Under the flat saddle of a robot's carriage hangs a greased pinion, 76 mm over its teeth, which drives along a rack at 1 m/s. Fingers must be kept out of it, and its grease off the floor. Distances are from the pinion's axis, depths from the saddle's underside. Pinion and hub fill depths of 4 to 40 mm. On one side the rack's tooth tips pass at 34 mm and its top lies 18 mm deep; its bed begins at 32.5 mm, 42 mm deep. The axis can shift 0.5 mm when backlash is set. On the saddle's upper side a gearbox's seat reaches 43 mm fore and aft of the axis. The part bears only its own weight. Build rate: 60 a year.

A thin cup with a window and two ears would need a mould, which 60 pieces don't justify. Sintered PA12 gives the shape directly, and stands grease.

The cup is 84 mm across with 2 mm walls, so 2 mm stay free round the teeth, or 1.5 once the backlash is set. It is 45 mm deep, and its floor lies 3 mm under the pinion to catch the grease.

Toward the rack the cup is cut off flat, 30 mm from the axis, from 15 mm deep downwards. That clears the tooth tips by 4 mm, the rack's top by 3 and the bed by 2.5. Above the window the wall stays whole and keeps the cup round.

The same cut takes away the floor's rim toward the rack. Along 53 mm grease would creep over a bare edge and drop through the 2.5 mm gap before the bed. What falls from the teeth straight into the gap would get past even a high lip, and land on the floor. So that edge has a lip 4 mm wide and 1 mm high, level with the bed, and glued on it is a strip of nitrile rubber, 52 mm long, 7.2 mm wide and 1 mm thick, which reaches out to 33.2 mm. Together they stand 2 mm above the cup's floor. The strip covers the gap under the teeth and laps 0.7 mm over the bed, which it may brush. It ends 0.8 mm short of the rack's tooth tips, and leaves 1 mm under the pinion.

Two ears, 4 mm thick, take M4 screws at 50 mm fore and aft of the axis. There the threads in the saddle lie outside the gearbox's seat.

The part in OpenSCAD (millimetres):

```openscad
// Pinion guard. Hangs under the drive saddle; keeps fingers out of the mesh, and catches its grease.

$fn = 180;
eps = 0.01;

CLEAR_4 = 4.5;
PLATE_16 = 15.88;
WELD_STOCK = 3;  // milled off the seats of the track's blocks after welding

BEAM = 88.9;
SLEEPER_Z = 17;
BEAM_Z = SLEEPER_Z + PLATE_16;
BEAM_TOP = BEAM_Z + BEAM;
BED_THICK = 12.5;
BED_TOP = BEAM_TOP + BED_THICK;
SIZE_30_TOP = 45;
RACK_MODULE = 2;
RACK_SECTION = 24;
RACK_LINE = -427;
PINION_TEETH = 36;
PINION_X = RACK_LINE - RACK_MODULE * PINION_TEETH / 2;
SADDLE_Z = BED_TOP + SIZE_30_TOP;
SADDLE_UNDER = SADDLE_Z - WELD_STOCK;
GUARD = 84;
GUARD_WALL = 2;
GUARD_DEEP = 45;
GUARD_EAR = 4;
GUARD_SCREWS = [[0, -50], [0, 50]];
GUARD_LIP = [4, 58, 1];  // wide, long, high; its ends run into the wall. A nitrile strip, 52 x 7.2 x 1, is glued on it and laps over the rack's bed

window_x = RACK_LINE - 3 * RACK_MODULE - PINION_X;
window_top = BED_TOP + RACK_SECTION + 3 - SADDLE_UNDER;

function both(size, middle = 0) = [middle - size / 2, middle + size / 2];

module block(x, y, z) {
    translate([x[0], y[0], z[0]])
        cube([x[1] - x[0], y[1] - y[0], z[1] - z[0]]);
}

module disc(d, z, points = [[0, 0]]) {
    for (p = points)
        translate([p[0], p[1], z[0]])
            cylinder(d = d, h = z[1] - z[0]);
}

module guard() {
    difference() {
        union() {
            difference() {
                union() {
                    disc(GUARD, [-GUARD_DEEP, 0]);
                    hull() disc(14, [-GUARD_EAR, 0], GUARD_SCREWS);
                }
                disc(GUARD - 2 * GUARD_WALL, [GUARD_WALL - GUARD_DEEP, eps]);
            }
            // lip, rooted in the floor and trimmed by the window
            block([window_x - GUARD_LIP[0], window_x + eps],
                  both(GUARD_LIP[1]),
                  [GUARD_WALL / 2 - GUARD_DEEP, GUARD_WALL - GUARD_DEEP + GUARD_LIP[2]]);
        }
        // window for the rack
        block([window_x, GUARD], both(GUARD + 2), [-GUARD_DEEP - eps, window_top]);
        disc(CLEAR_4, [-GUARD_EAR - eps, eps], GUARD_SCREWS);
    }
}

guard();
```
